Inside the coil spring of a toy car's strut sits a guide sleeve; 800,000 are needed a year. Positions are along the strut from its lower eye, at ride height. A 4 mm acetal rod enters from below and ends at 24.3 mm in a screw head, 4.9 mm across and 1.9 mm high, which must run freely up to 6.2 mm higher and be stopped 3 mm lower. The spring, 8.4 mm inside and 9.6 mm outside, surrounds the sleeve and pushes up against it at 37.6 mm, with at most 2.5 N. An ABS cap with a 5.44 mm plug, 1.6 mm long, closes the top at 39.5 mm and takes the compression stop's load itself. When the car is lifted, the hanging axle pulls about 2 N on the extension stop.

Everything here is a matter of nested diameters. Between a 4.9 mm screw head and an 8.4 mm spring there is room for a wall of about 1.2 mm: the outside grows from 7.6 to 8 mm, the bore from 5.1 to 5.5 mm. That taper also lets the core pull.

The floor is 1.3 mm thick with a 4.2 mm hole. Its upper face lies at 21.3 mm, where the screw head lands after 3 mm of extension. At the top, a 10 mm collar takes the spring's end.

The loads are only a few newtons, so ABS is strong enough, and it bonds with solvent cement to the ABS cap. The mouth is 5.5 mm wide for the plug. The mould parts at the collar's end face, with the core forming the whole bore, so no parting line crosses the sliding surface.

CAD program (OpenSCAD, mm):

```openscad
// Strut sleeve.

$fn = 96;

ROD_D = 4;
SLEEVE_D = 7.8;
SLEEVE_BORE = 5.2;
SLEEVE_Z = [20, 39.5];
SLEEVE_FLOOR = 1.3;
COLLAR_D = 10;
SPRING_Z = [5.6, 37.6];

low = SLEEVE_Z[0];
top = SLEEVE_Z[1];
r = SLEEVE_D / 2;
bore = SLEEVE_BORE / 2;

module sleeve() {
    rotate_extrude()
        polygon([
            [ROD_D / 2 + 0.1, low + SLEEVE_FLOOR],
            [ROD_D / 2 + 0.1, low + 0.3],
            [ROD_D / 2 + 0.4, low],
            [r - 0.5, low],
            [r - 0.1, low + 0.4],
            [r + 0.1, SPRING_Z[1]],
            [COLLAR_D / 2, SPRING_Z[1]],
            [COLLAR_D / 2, top],
            [bore + 0.4, top],
            [bore + 0.15, top - 0.3],
            [bore + 0.15, top - 2.2],
            [bore - 0.03, low + SLEEVE_FLOOR]
        ]);
}

sleeve();
```
